Four pins per machine, so 600 a year, join the gripping arms' hydraulic cylinders to their lugs under a car mover's deck.

Each cylinder end is a fork 40 mm high with a 21 mm slot and 20 mm bores. Between its cheeks lies a 20 mm thick lug with a dry bush, 20 mm in the bore and 20 mm long, which swings on the pin. The cylinder pushes up to 20 kN. The deck plate is only 13 mm above the fork, so the pin can be fitted and removed only from below. A 4 mm keeper plate will be screwed to the fork's underside, with its straight edge 7.2 mm from the pin's axis. Don't reach more than 12 mm below the fork. Road dirt and water get everywhere down here.

The pin goes in from below and has to stay up, so it can have no head on top. I make it a plain cylinder, 19.95 mm in diameter, ending flush with the fork's upper face. Just under the fork it has a groove 4.2 mm wide and 14 mm in diameter, and the 4 mm keeper slides into it from the side. The shoulder above the groove rests on the keeper, and a 5 mm collar below it stops the pin from riding up. The pin ends 9.2 mm under the fork, within the room given.

The groove lies outside the fork, so it carries only the pin's own weight. The full section takes the load: 20 kN over two shear planes of 312 mm² is 32 MPa, and bending between the cheeks gives about 130 MPa.

The bush presses on it with 20,000 / (20 × 20) = 50 MPa in dirty surroundings. I therefore turn it from 42CrMo4, induction harden it and grind it, so that the cheap bush wears first. Bare, though, this steel rusts in the water down here, and the rust would score the dry bush and could seize the pin in the fork. So I have the pin hard chromed: ground to 19.91 mm and plated 0.02 mm thick, it comes to the 19.95 mm drawn. It is baked straight after plating, to drive the hydrogen out of the hardened steel. Chamfers of 1 mm help it into the bores.

CAD program (build123d, mm):

```python
"""Ram pin. Goes up into a cylinder's fork, whose underside is z = 0; the keeper lies in its groove. Drawn with its hard chrome, 0.02 mm thick."""

import math
from build123d import *

FIT = 0.05  # running play, off the pin
SLIP = 0.2  # play of the keeper in the groove
PORT_PITCH = 32
ARM_RAM = dict(bore=40, rod=25, tube=50, closed=368, stroke=131, pin=20, fork=40, neck=50, ports=(58, 58 + PORT_PITCH), port_reach=100)  # its ends stop the arm
KEEPER_T = 4
KEEPER_GROOVE = 14
KEEPER_COLLAR = 5


def outline(*corners):
    """A face through corners (x, y); a third number rounds that corner."""
    spots, edges, ends = [Vector(*c[:2]) for c in corners], [], []
    for k, corner in enumerate(corners):
        here, radius = spots[k], corner[2] if len(corner) > 2 else 0
        back, on = (spots[k - 1] - here).normalized(), (spots[(k + 1) % len(spots)] - here).normalized()
        half = math.acos(max(-1, min(1, back.dot(on)))) / 2
        ends.append((here + back * radius / math.tan(half), here + on * radius / math.tan(half)))
        if radius:
            edges.append(Edge.make_three_point_arc(ends[k][0], here + (back + on).normalized() * radius * (1 / math.sin(half) - 1), ends[k][1]))
    edges += [Edge.make_line(ends[k - 1][1], ends[k][0]) for k in range(len(ends)) if (ends[k - 1][1] - ends[k][0]).length > 1e-6]
    face = Face(Wire.combine(edges)[0])
    return face if face.normal_at().Z > 0 else -face


def window(x0, x1, y0, y1, radius=0):
    """A window or notch in the sketch that is being drawn."""
    add(outline((x0, y0, radius), (x1, y0, radius), (x1, y1, radius), (x0, y1, radius)), mode=Mode.SUBTRACT)


with BuildPart() as pin:
    with BuildSketch(Plane.XZ):
        r, low, top = (ARM_RAM["pin"] - FIT) / 2, -KEEPER_T - SLIP - KEEPER_COLLAR, ARM_RAM["fork"]
        add(outline((0, low), (r - 1, low), (r, low + 1), (r, top - 1), (r - 1, top), (0, top)))
        window(KEEPER_GROOVE / 2, 2 * r, -KEEPER_T - SLIP, 0)
    revolve(axis=Axis.Z)

result = pin.part
```
